- Thumb latch that locks a pull-out dustbin into a robot. Pressing it down 3 mm frees the bin; pushing the bin home must lock it without a touch.
- Datum: centre of a 6.4 mm hole in the floor of the latch's pocket, at the floor's top face; y toward the robot's front, z up, mm.
- Pocket in the bin: 37.6 wide, front wall at y 10.4, open to the rear, where the bin's round back passes y −12.3. Floor 2 thick.
- Bin top: underside at z 38, with slots of 10 x 3.2 at x ±12, y 8.3.
- Robot's shell above: underside at z 40.5, 3 thick, with openings of 10.8 x 4 whose rear edges lie at y 6.9. The bin can be pushed about 0.5 past home, against a foam seal that presses it back.
- Spring round the hole: 9 across, 3.7 N at 18 long, 5.5 N at 15.
- A plate under the floor can be fixed to the latch to stop its rise.
- Someone may tug the bin with 40 N while it is locked. 50,000 a year.

The latch slides in a plastic pocket every time the bin comes out, so I choose acetal, which runs dry without squeaking.

Two hooks, 9.8 mm wide, stand up through the bin's top into the shell. They reach 1.8 mm past the shell's underside, so the 3 mm stroke clears them with 1.2 mm to spare. Their rear faces are upright and hold against a tug: 20 N each, 3.6 mm above the root, bends a section 2.9 mm thick with about 5 MPa. The front faces slope at 41°, so pushing the bin home presses the latch down by itself. At home the rear faces clear the openings' rear edges by only 0.05 mm, too little to count on, so the hooks rise on the bin's travel past home: 0.5 mm more makes the gap 0.55 mm, and the foam then presses the hooks back against the edges.

The thumb pad lies 20 mm above the floor, with a shallow hollow for the thumb, and the spring bears on its underside. A post, 5.8 mm across, passes through the floor's hole and guides the stroke; the plate is screwed to its end. The skirt round the pad meets the floor after 3 mm. Walls are about 2 mm, hollowed from above and below, so two mould halves suffice.

CAD program (FreeCAD, mm):

```python
"""Bin latch. Thumb pad in a pocket of the back wall; its two hooks stand up into the top shell.

Drawn where it sits in the robot: the brief's datum lies at (0, -148.5, 28), with the axes the same way round."""

import FreeCAD as App
import Part
from FreeCAD import Vector
from math import radians, tan

SIDES = (1, -1)
TALL = 0.6
WALL = 3
CORNER = 1  # radius between thin walls, inside
PILOT = {2: 1.6, 2.2: 1.8, 2.6: 2.1, 3.5: 2.8}
HEIGHT = 75
DECK = 71.5
CEILING = DECK - WALL
BIN_R = 160.8
BIN_TOP = 66
LATCH_W, LATCH_Y, LATCH_POST, LATCH_ROOF, LATCH_PAD, LATCH_TRAVEL = 37, -138.4, (0, -148.5), 26, 48, 3
HOOK_X, HOOK_W, HOOK_Y = 12, 9.8, (LATCH_Y - 3.15, LATCH_Y - 0.25)


def both(*places):
    """Each place and its mirror image across the robot's centre line."""
    return [(side * x, y) for x, y in places for side in SIDES]


def lean(height, draft):
    return abs(height) * tan(radians(draft))


def block(x0, x1, y0, y1, z0, z1, draft):
    """The rectangle lies at z0 and is drawn to z1; a positive draft narrows it on the way."""
    (low, a), (high, b) = sorted([(z0, 0), (z1, lean(z1 - z0, draft))])
    wedge = Part.makeWedge(x0 + a, low, -y1 + a, -y1 + b, x0 + b,
                           x1 - a, high, -y0 - a, -y0 - b, x1 - b)
    return wedge.rotated(Vector(0, 0, 0), Vector(1, 0, 0), 90)


def peg(d, z0, z1, at=(0, 0), draft=0):
    """A cone of diameter d at z0 that narrows toward z1."""
    return Part.makeCone(d / 2, d / 2 - lean(z1 - z0, draft), abs(z1 - z0),
                         Vector(*at, z0), Vector(0, 0, 1 if z1 > z0 else -1))


def oblong(length, width, at, z0, z1):
    x, y = at
    r, c = width / 2, (length - width) / 2
    a, b = Vector(x - c, y - r, z0), Vector(x + c, y - r, z0)
    d, e = Vector(x + c, y + r, z0), Vector(x - c, y + r, z0)
    wire = Part.Wire([
        Part.LineSegment(a, b).toShape(),
        Part.Arc(b, Vector(x + c + r, y, z0), d).toShape(),
        Part.LineSegment(d, e).toShape(),
        Part.Arc(e, Vector(x - c - r, y, z0), a).toShape(),
    ])
    return Part.Face(wire).extrude(Vector(0, 0, z1 - z0))


def pilot(at, size, z0, z1):
    """Cored hole for a thread-forming screw, with a lead-in at the mouth z0."""
    r, taper = PILOT[size] / 2, max(lean(z1 - z0, TALL), 0.15)
    return [
        Part.makeCone(r + 0.3, r + taper / 3, 0.3, Vector(*at, z0)),
        Part.makeCone(r + taper / 3, r - taper * 2 / 3, z1 - z0 - 0.3, Vector(*at, z0 + 0.3)),
    ]


def latch_prism(inset, z0, z1):
    x = LATCH_W / 2 - inset
    walls = block(-x, x, -170, LATCH_Y - inset, z0, z1, TALL)
    return walls.common(peg(2 * (BIN_R - 0.5 - inset), z0, z1, draft=TALL)).Solids[0]


foot, top, y = LATCH_ROOF + 2 + LATCH_TRAVEL, BIN_TOP - 0.2, LATCH_Y

part = latch_prism(0, LATCH_PAD, foot).fuse(latch_prism(0, LATCH_PAD, top)).removeSplitter()

under = latch_prism(1.8, foot - 0.1, LATCH_PAD - 2)
over = block(2 - LATCH_W / 2, LATCH_W / 2 - 2, -170, y - 2.1, LATCH_PAD, top + 1, -TALL)
under = under.makeFillet(CORNER, [e for e in under.Edges if e.CenterOfMass.z > foot])
over = over.makeFillet(CORNER, [e for e in over.Edges if e.CenterOfMass.z < top])

part = part.cut(oblong(16, 10, (0, y - 12.5), LATCH_PAD - 0.4, LATCH_PAD + 1))
part = part.cut(under).cut(over)

catch, ramp = HOOK_Y  # the ramp rises at 41 degrees, so that pushing the bin home presses the latch down
corners = [
    (ramp, LATCH_PAD - 1),
    (ramp, CEILING - 0.4),
    (catch + 0.4, CEILING + 1.8),
    (catch, CEILING + 1.8),
    (catch - 0.03, top),
    (catch - 0.25, LATCH_PAD - 1),
]
hook = Part.Face(Part.makePolygon([Vector(-20, *c) for c in corners + corners[:1]])).extrude(Vector(40, 0, 0))
hooks = [
    hook.common(block(hx - HOOK_W / 2, hx + HOOK_W / 2, hy - 5, hy + 5, LATCH_PAD - 1, HEIGHT, TALL))
    for hx, hy in both((HOOK_X, y))
]
for solid in hooks:
    part = part.fuse(solid)
part = part.removeSplitter()

# post, with a radius at its root
part = part.fuse(peg(5.8, LATCH_ROOF, LATCH_PAD - 1, LATCH_POST, -TALL)).removeSplitter()
root = Vector(*LATCH_POST, LATCH_PAD - 2)
part = part.makeFillet(CORNER / 2, [e for e in part.Edges if (e.CenterOfMass - root).Length < 0.01])

for solid in pilot(LATCH_POST, 2.6, LATCH_ROOF, LATCH_PAD - 2.5):
    part = part.cut(solid)

result = part.removeSplitter()
Part.show(result)
```
